Holder on the back of a corded handset, which hangs on a push handle.
- Datum: axis of the handle's tube.
- Handle: painted steel tube, 28 mm across. The handset hangs on the outside of a bend whose centre line has a radius of 84 mm.
- Handset: 54 × 135 mm, under 0.2 kg, with a flat back. A 3.2 mm hole in its 2 mm wall takes a 2.9 × 9.5 mm tapping screw from inside.
- Use: pushed on and pulled off with one hand many times a day. It must not turn or slide on the tube by itself.
- The paint must not be scratched, and the screw must not touch the tube.
- Wiped with disinfectant; 200 a year.

A straight clip would touch the bent tube only in a few places. This one is swept along the same 84 mm radius, so it grips over its full 28 mm and can't turn round the tube.

The jaws wrap 228° with a bore 0.3 mm smaller than the tube, which gives the friction. Their mouth is 24.6 mm wide at its narrowest, so the two together spring 3.4 mm to pass the tube. Walls of 2.5 mm in PA12 allow that, and flared lips lead the tube in without scraping the paint. Shoulders stiffen the roots of the jaws.

A round pad, 20 mm across, stands 9 mm off the tube. The screw reaches 7.5 mm into it; the 2.3 mm hole is just over 8 mm deep and stops short of the bore.

The curved, undercut shape would need a costly mould, so 200 a year are printed in nylon powder and painted.

The model, in build123d:

```python
"""Remote clip. Snaps over the handle's bend, which it follows and grips; its origin lies on the tube's axis."""

import math
from build123d import *

Y = Vector(0, 1, 0)
UP = (Align.CENTER, Align.CENTER, Align.MIN)


def polar(radius, angle):
    return radius * math.cos(math.radians(angle)), radius * math.sin(math.radians(angle))


PILOT_D = 2.3
HANDLE_D = 28
HANDLE_R = 84
CLIP_W = 28
CLIP_PAD = 9
CLIP_SQUEEZE = 0.15
CLIP_WALL, CLIP_WRAP, CLIP_FLARE = 2.5, 228, 50


def pins(points, d, low, high, mode=Mode.ADD):
    """Upright cylinders between two heights."""
    with Locations(*[(x, y, low) for x, y in points]):
        Cylinder(d / 2, high - low, align=UP, mode=mode)


def strip(start, heading, thickness, *steps):
    """The section of a bent strip, which lies left of the path: a number is a straight, (angle, inside radius) a bend."""
    at, sides = Vector(start), ([], [])
    left = lambda angle: Vector(polar(1, angle + 90))
    first = Edge.make_line(at, at + left(heading) * thickness)
    for step in steps:
        if isinstance(step, tuple):
            angle, radius = step
            reach = radius + thickness if angle > 0 else -radius
            centre = at + left(heading) * reach
            for side, offset in zip(sides, (0, thickness)):
                side.append(Edge.make_three_point_arc(*[centre - left(heading + angle * k / 2) * (reach - offset) for k in range(3)]))
            heading += angle
            at = centre - left(heading) * reach
        else:
            end = at + Vector(polar(step, heading))
            for side, offset in zip(sides, (0, thickness)):
                side.append(Edge.make_line(at + left(heading) * offset, end + left(heading) * offset))
            at = end
    return Face(Wire([first, *sides[0], Edge.make_line(at, at + left(heading) * thickness), *sides[1]]))


r, wall, sweep_ = HANDLE_D / 2 - CLIP_SQUEEZE, CLIP_WALL, math.degrees(CLIP_W / HANDLE_R)
bend, (x, y), top = Axis((0, 0, -HANDLE_R), Y), polar(r + wall - 0.2, 15), r + CLIP_PAD - 1.5
with BuildSketch() as section:
    Polygon((x, y), (12, top), (-12, top), (-x, y), align=None)  # shoulders, which stiffen the jaws' roots
    Circle(r + 1, mode=Mode.SUBTRACT)
    jaw = strip((0, r + wall), 180, wall, (CLIP_WRAP / 2, r), (-CLIP_FLARE, 1.5), 2)  # the flare leads the tube in
    add([jaw, jaw.rotate(Axis.Y, 180)])
with BuildPart() as clip:
    revolve((Plane.YZ * section.sketch).rotate(bend, -sweep_ / 2), bend, sweep_)
    pins([(0, 0)], 20, r + wall, HANDLE_D / 2 + CLIP_PAD)
    pins([(0, 0)], PILOT_D, r + 0.8, HANDLE_D / 2 + CLIP_PAD, Mode.SUBTRACT)

result = clip.part
```
